The rear wheel of each robot track hangs on an M5 screw from a side plate, and its position is adjusted along a slot. I need the piece between plate and wheel, 2,000 a year.

From the plate's outer face, the wheel bearing's inner ring begins at 19 mm. That ring is 8.5 mm across, and nothing may touch the shield round it. The slot is 5.2 mm wide and lets the screw's centre move 4.5 mm. The screw clamps plate, spacer and inner rings together, and must hold wherever it stands in the slot.

On a climb the wheel carries up to 41 N, centred 25.5 mm from the plate. Between 15 and 18 mm from the plate, the track's guide horns sweep past, 5.5 mm from the axle's centre. It works in dust and damp.

The load tries to tip the axle with 41 x 25.5 = 1,050 N mm, and only the clamped face on the plate resists. A plain 8 mm tube would have just 1.4 mm of face on each side of the slot. So the spacer gets a foot of 12 mm, which bears on 3.1 mm each side, inside its chamfer. The foot is 4 mm thick, so that it bridges the slot without dishing.

Beyond the foot I go down to 8 mm. That fits the bearing's 8.5 mm inner ring without touching the shield, and leaves 1.5 mm to the guide horns. A 12 mm bar all the way would strike them.

The bore is 5.2 mm, for the M5 screw. Length is the one close size, 19 mm, as it places the wheel in line with its track.

It is round throughout and needed in thousands, so it is turned from 6061 bar, parted off, faced to length and anodised.

The model, in CadQuery:

```python
"""Idler spacer."""

import cadquery as cq

M5_CLEAR = 5.2
HULL_W = 80
GEARBOX_T = 8
STEEL = 1.5
PLATE_X = HULL_W / 2 + GEARBOX_T
PLATE_OUT = PLATE_X + STEEL
WHEEL_X = 68
BEARING_SINK = 0.5
AXLE_IN = WHEEL_X + BEARING_SINK
IDLER_SPACER_D, IDLER_FOOT_D, IDLER_FOOT = 8, 12, 4  # the foot bridges the slot


def chamfered(d, length, edge=0.3):
    return [(d / 2 - edge, 0), (d / 2, edge), (d / 2, length - edge), (d / 2 - edge, length)]


IDLER_SPACER = chamfered(IDLER_FOOT_D, IDLER_FOOT) + [(IDLER_SPACER_D / 2, IDLER_FOOT)] + chamfered(IDLER_SPACER_D, AXLE_IN - PLATE_OUT, 0.2)[2:]
outside = IDLER_SPACER
bore = M5_CLEAR

result = (
    cq.Workplane("XZ")
    .polyline([(bore / 2, outside[0][1]), *outside, (bore / 2, outside[-1][1])])
    .close()
    .revolve(360, (0, 0), (0, 1))
)
```
